This plate closes the motor end of a slide and holds the ball screw's fixed bearings. Heights are from the body's underside; depths from its end face; x runs to the right, seen from the motor.

- Body, 80 wide: M5 at x ±8.5, z 6 and x ±35, z 70; dowels 4 mm at x −17, z 5 and 3 mm at x ±23.5, z 72, standing out 5 and 4. The upper M5 and the 3 mm dowels are in two top profiles, which can lift and rock a few tenths on the base until the screws are tight.
- Screw axis x 0, z 52, possibly 0.2 off. The bearings must follow the screw.
- Two 12 x 28 x 8 bearings, starting at depth 3; their cap bears on the outer rings only and takes four M4 on a 37 circle, tightened to 1 N m.
- Coupling housing: spigot 49.96 x 1.8, M4 at ±21.5, ±19 from the axis.
- Cover strip, 47 wide, at z 76.5, under a 42 x 11 x 3 clamp with M4 at x ±11.5, depth 5.5.
- Rubber stop: M4 at x ±20, z 44.

Stall thrust is 1,700 N. Only the body may touch the bed. Room: 95 wide, 110 high. 1,000 a year.

Bearing seat and housing register must share one axis, so the plate is milled from 6061-T6 with both bored in one set-up, then black anodised. It is 22 mm thick: 3 mm of shoulder, a 17 mm seat for 16 mm of bearings, and a 2 mm register. The last millimetre of the seat takes the cap's spigot.

Stall thrust on the shoulder shears 1,700 / (π × 28 × 3) = 6.4 MPa. The cap's screws press the bearings on it as well, with about 4 × 1 / (0.2 × 0.004) = 5,000 N. Together that is at most 6,700 / (π × 28 × 3) = 25 MPa, against a shear yield of about 160 MPa, so the shoulder holds.

To let the screw's journal position the plate, the M5 screws get 5.8 mm holes. The 4 mm dowel stands in an upright slot and only stops rotation. The 3 mm dowels stand in level slots, which hold the top profiles' height and leave them free sideways.

A mouth 51 x 3.6 mm takes the strip and its clamp, with screw access from above. The lower edge stops 0.4 mm above the body's underside, clear of the bed.

The part in CadQuery (millimetres):

```python
"""Drive plate, lying on its inner face: y is the height that the brief calls z, and z is the depth from the body's end face."""

from math import radians, tan
import cadquery as cq

PITCH = {3: 0.5, 4: 0.7, 5: 0.8, 6: 1.0}
COUNTERBORE = {3: (6, 3.5), 4: (7.5, 4), 5: (9.5, 5.5)}  # diameter, depth
DRILL_POINT = 140
LEAD_IN, PIN_LEAD_IN = 0.5, 0.3
REAM_STOCK = 0.2
REAM_ROOM = 1
DOWEL_D = 4
DOWEL_SLOT = 0.8
AXIS_Z = 52
LOW_PORT = (8.5, 6)  # M5 screw port
HIGH_PORT = (35, 70)
BASE_DOWEL = (-17, 5)  # clocks the plate about the screw
LIP_PIN = (23.5, 72)
LIP_PIN_D = 3
STRIP_Z = 76.5
PLATE_W, PLATE_H, PLATE_CORNER = 82, 83, 1
PLATE_LIFT = 0.4  # the lower edge stops short of the underside, so that only the base bears on the host
DRIVE_T = 22
PLATE_SCREWS = [(side * x, z) for x, z in (LOW_PORT, HIGH_PORT) for side in (-1, 1)]
PLATE_HOLE = 5.8  # ISO 273 coarse: lets the screw's journal centre the plate
DOWEL_DEPTH, LIP_PIN_DEPTH = 6, 5
LIP_PINS = [(side * LIP_PIN[0], LIP_PIN[1]) for side in (1, -1)]
MOUTH_W, MOUTH_H, MOUTH_DEPTH = 51, 3.6, 12.5  # the slot for strip and clamp
CLAMP_L = 11
CLAMP_T = 3
CLAMP_XS, CLAMP_IN, CLAMP_HEAD_HOLE, CLAMP_THREAD = (-11.5, 11.5), CLAMP_L / 2, 8.2, 10.5
M4_THREAD = 9.5
FIXED_OD = 28
SHOULDER_T = 3
SHOULDER_D = 23
CAP_PCD = 37
CAP_SCREWS = [(CAP_PCD / 2 * u, CAP_PCD / 2 * v) for u, v in ((1, 0), (0, 1), (-1, 0), (0, -1))]
REGISTER_D = 50
REGISTER_DEPTH = 2
FIT = 0.04
BUMPER_SCREWS = [(-20, -8), (20, -8)]  # from the screw axis
HOUSING_SCREWS = [(-21.5, -19), (21.5, -19), (21.5, 19), (-21.5, 19)]


def placed(tool, places):
    return cq.Compound.makeCompound([tool.val().moved(place) for place in places])


def on_top(z, points, tool):
    return placed(tool, [cq.Location((x, y, z)) for x, y in points])


def on_bottom(z, points, tool):
    return placed(tool, [cq.Location((x, y, z), (180, 0, 0)) for x, y in points])


def on_end(y, points, tool):
    """Places (x, z) on a face that looks along +y."""
    return placed(tool, [cq.Location((x, y, z), (-90, 0, 0)) for x, z in points])


def about_axis(points, height=AXIS_Z):
    return [(x, height + z) for x, z in points]


def point_length(d):
    return d / 2 / tan(radians(DRILL_POINT / 2))


def core_depth(d, thread):
    return thread + 3 * PITCH[d]


def bored(d, depth, lead_in=0):
    tool = cq.Workplane("XY").circle(d / 2).extrude(-depth)
    if lead_in:
        tool = tool.union(
            cq.Solid.makeCone(d / 2, d / 2 + lead_in, lead_in, cq.Vector(0, 0, -lead_in), cq.Vector(0, 0, 1))
        )
    return tool


def drilled(d, depth):
    return (
        cq.Workplane("XZ")
        .polyline([(0, 0), (d / 2, 0), (d / 2, -depth), (0, -depth - point_length(d))])
        .close()
        .revolve(360, (0, 0), (0, 1))
    )


def tapped(d, thread):
    return drilled(d - PITCH[d], core_depth(d, thread)).union(bored(d, thread))


def reamed(d, depth):
    return drilled(d - REAM_STOCK, depth + REAM_ROOM).union(bored(d, depth, PIN_LEAD_IN))


def counterbored(d, through, hole):
    return bored(hole, through).union(bored(*COUNTERBORE[d]))


def dowel_slot(d, depth, angle):
    """A reamed hole, drawn out at that angle so that it holds its dowel one way only."""
    slot = cq.Workplane("XY").slot2D(DOWEL_SLOT + d + FIT, d + FIT, angle).extrude(-depth)
    return reamed(d, depth).union(slot)


def plate_blank(thickness, dowel):
    """The plate without its bores: screws and dowels to the body, the strip's mouth, the rubber stop's threads."""
    clamp_screws = [(x, CLAMP_IN) for x in CLAMP_XS]
    mouth = (
        cq.Workplane("XY")
        .center(0, STRIP_Z + MOUTH_H / 2)
        .slot2D(MOUTH_W, MOUTH_H)
        .extrude(MOUTH_DEPTH)
    )
    return (
        cq.Workplane("XY")
        .center(0, (PLATE_H + PLATE_LIFT) / 2)
        .rect(PLATE_W, PLATE_H - PLATE_LIFT)
        .extrude(thickness)
        .edges("|Z and >Y")
        .chamfer(PLATE_CORNER)
        .cut(mouth)
        .cut(on_end(PLATE_H, clamp_screws, bored(CLAMP_HEAD_HOLE, PLATE_H - STRIP_Z - CLAMP_T)))
        .cut(on_end(STRIP_Z, clamp_screws, tapped(4, CLAMP_THREAD)))
        .cut(on_top(thickness, PLATE_SCREWS, counterbored(5, thickness, PLATE_HOLE)))
        .cut(on_bottom(0, [dowel], dowel_slot(DOWEL_D, DOWEL_DEPTH, 90)))
        .cut(on_bottom(0, LIP_PINS, dowel_slot(LIP_PIN_D, LIP_PIN_DEPTH, 0)))
        .cut(on_bottom(0, about_axis(BUMPER_SCREWS), tapped(4, M4_THREAD)))
    )


floor = DRIVE_T - REGISTER_DEPTH
axis = [(0, AXIS_Z)]
plate = (
    plate_blank(DRIVE_T, BASE_DOWEL)
    .cut(on_top(DRIVE_T, axis, bored(REGISTER_D, REGISTER_DEPTH, PIN_LEAD_IN)))
    .cut(on_top(DRIVE_T, axis, bored(SHOULDER_D, DRIVE_T)))
    .cut(on_top(floor, axis, bored(FIXED_OD, floor - SHOULDER_T, LEAD_IN)))  # H7 seat for two 7001 bearings
    .cut(on_top(floor, about_axis(CAP_SCREWS), tapped(4, M4_THREAD)))
    .cut(on_top(DRIVE_T, about_axis(HOUSING_SCREWS), tapped(4, M4_THREAD)))
)

result = plate
```
